Protect a motor's encoder from hosing, from dust and a short dip in water (IP67) and from knocks, and carry its 17-pin connector on one side. The motor's rear seat and shaft axis are the datum: a 90 mm ring stands 3 mm high on the seat, four metal feet with M4 threads on a 108 mm circle, at 45° to the connector side, stand 1.2 mm high and set a gasket's squeeze, and encoder and wires fill a space 70 mm wide and 48 mm deep. The connector's axis is 34 mm behind the seat; it has a 38.1 mm square flange, M3 screws with seal washers under their heads on a 29.4 mm square and a rear barrel of up to 29 mm, and 3,000 covers are needed a year.

A deep cup with a flat for the connector is a natural die casting, here in A380 with 3 mm walls. The drum is 97 mm across, so its 91 mm bore drops over the seat's ring and centres itself. It is 54 mm deep, which leaves about 4 mm over the wires. The outside has 1° of draft and the inside 1.5°, so it leaves the die.

Towards the connector the drum grows into a pad 44 mm wide at the mouth, of which draft and rounded corners leave a flat 1 mm wider than the flange on each side at the connector's axis. Its face is milled flat at 65 mm from the axis, because draft would otherwise tilt the gasket. The pad's wall is 5 mm thick to give the M3 screws their thread, and a 30 mm hole passes the barrel.

At the mouth, a 5 mm flange with four ears rests on the metal feet. That keeps the screws from crushing the gasket.

CAD program (FreeCAD, mm):

```python
"""Encoder cover.

Z = 0 is its mouth, which stands on the metal feet 1.2 behind the motor's seat; Z points away from the motor, X to the connector.
Stations (..._AT) run along the shaft from the face of the motor's front flange, minus toward the encoder.
"""

import FreeCAD as App
import Part
from FreeCAD import Vector
from math import acos, asin, atan2, cos, degrees, radians, sin, sqrt, tan

STOCK = 0.6
DRAFT_OUT, DRAFT_IN = 1.5, 3
CLEAR = {2: 2.4, 2.5: 2.9, 3: 3.4, 4: 4.5, 5: 5.3, 6: 6.6, 12: 13.5}
FLANGE_T = 18
FRAME_L = 158
REAR_AT = -FLANGE_T - FRAME_L
SEAT_H = 9
GASKET_GAP = 1.2
COVER_H, COVER_R, COVER_WALL, COVER_ROUND, COVER_DRAFT = 54, 48.5, 3, 3, 1
COVER_LIP, COVER_LIP_T, COVER_SCREW_R, COVER_EAR_D = 2, 5, 54, 11
PAD_X, PAD_HALF, PAD_WALL = 65, 22, 5
COVER_AT = REAR_AT - SEAT_H - GASKET_GAP
SIGNAL_AT = -219
SIGNAL = dict(flange=38.1, holes=29.4, thread=31.75, tail=29, pin=1.6)  # MS3102E20-29P, 1 1/4-18 UNEF; the tail is the largest rear barrel of shell size 20


def polar(radius, angle):
    return radius * cos(radians(angle)), radius * sin(radians(angle))


def circle_of(radius, count, first=0):
    return [polar(radius, first + 360 * k / count) for k in range(count)]


def square_of(side):
    return circle_of(side / sqrt(2), 4, 45)


def lean(height, angle=DRAFT_IN):
    return abs(height) * tan(radians(angle))


COVER_SCREW_POINTS = circle_of(COVER_SCREW_R, 4, 45)
PAD_CAST_X = PAD_X + STOCK / 2 + lean(COVER_H, COVER_DRAFT)


def outline(arcs, z, inset=0):
    """A closed wire of arcs (centre, radius, first angle, last angle) and the lines between them; hollow arcs have a negative radius."""
    points = []
    for (x, y), radius, first, last in arcs:
        spokes = [polar(abs(radius - inset), angle) for angle in (first, (first + last) / 2, last)]
        points.append([Vector(x + dx, y + dy, z) for dx, dy in spokes])
    edges = []
    for (start, middle, end), following in zip(points, points[1:] + points[:1]):
        edges.append(Part.Arc(start, middle, end).toShape())
        if end.distanceToPoint(following[0]) > 1e-6:
            edges.append(Part.LineSegment(end, following[0]).toShape())
    return Part.Wire(edges)


def tapered(arcs, top, taper):
    """A drafted solid from the stock below the mouth up to Z = top."""
    return Part.makeLoft([outline(arcs, -STOCK), outline(arcs, top, lean(top + STOCK, taper))], True, True)


def keyhole(radius, half, reach, corner=2):
    """The cover's outline: a circle with the receptacle's pad toward +X."""
    turn = degrees(asin((half + corner) / (radius + corner)))
    return [
        ((reach - corner, corner - half), corner, -90, 0),
        ((reach - corner, half - corner), corner, 0, 90),
        (polar(radius + corner, turn), -corner, 270, 180 + turn),
        ((0, 0), radius, turn, 360 - turn),
        (polar(radius + corner, -turn), -corner, 180 - turn, 90),
    ]


def cover_flange():
    radius, ear_r, blend = COVER_R + COVER_LIP, COVER_EAR_D / 2, 2
    low, high, inlet, (_, _, first, last), outlet = keyhole(radius, PAD_HALF + COVER_LIP, PAD_CAST_X + 0.3, 4)
    # the blends' centres lie at ear -/+ turn, and each ear's arc spans ear -/+ sweep
    reach = radius + blend
    turn = degrees(acos((reach**2 + COVER_SCREW_R**2 - (ear_r + blend)**2) / (2 * reach * COVER_SCREW_R)))
    x, y = polar(reach, turn)
    sweep = degrees(atan2(y, x - COVER_SCREW_R))
    arcs = [low, high, inlet]
    for ear in (45, 135, 225, 315):
        arcs += [
            ((0, 0), radius, first, ear - turn),
            (polar(reach, ear - turn), -blend, ear - turn + 180, ear - sweep + 180),
            (polar(COVER_SCREW_R, ear), ear_r, ear - sweep, ear + sweep),
            (polar(reach, ear + turn), -blend, ear + sweep + 180, ear + turn + 180),
        ]
        first = ear + turn
    return arcs + [((0, 0), radius, first, last), outlet]


def cover_room():
    return keyhole(COVER_R - COVER_WALL, PAD_HALF - COVER_WALL, PAD_X - PAD_WALL, 3)


SIGNAL_Z = COVER_AT - SIGNAL_AT
SIGNAL_SCREW_POINTS = square_of(SIGNAL["holes"])
SIGNAL_HOLE_D = SIGNAL["tail"] + 1


def round_top(shape, top, radius):
    return shape.makeFillet(radius, [e for e in shape.Edges if e.CenterOfMass.z > top - 0.01])


def encoder_cover_casting():
    body = tapered(keyhole(COVER_R, PAD_HALF, PAD_CAST_X, 4), COVER_H, COVER_DRAFT)
    body = round_top(body, COVER_H, COVER_ROUND - 0.5)
    flange = tapered(cover_flange(), COVER_LIP_T, 2)
    room = tapered(cover_room(), COVER_H - COVER_WALL, DRAFT_OUT)
    room = round_top(room, COVER_H - COVER_WALL, 1)
    return body.fuse(flange).removeSplitter().cut(room)


# machine the mouth and the pad's face
cover = encoder_cover_casting().common(Part.makeBox(PAD_X + 100, 200, 100, Vector(-100, -100, 0)))

holes = [Part.makeCylinder(CLEAR[4] / 2, COVER_H, Vector(x, y, 0)) for x, y in COVER_SCREW_POINTS]
holes.append(Part.makeCylinder(SIGNAL_HOLE_D / 2, PAD_WALL + 2, Vector(PAD_X, 0, SIGNAL_Z), Vector(-1, 0, 0)))
for y, z in SIGNAL_SCREW_POINTS:
    holes.append(Part.makeCylinder(3 / 2, PAD_WALL + 2, Vector(PAD_X, y, SIGNAL_Z + z), Vector(-1, 0, 0)))

result = cover.cut(holes).removeSplitter()
Part.show(result)
```
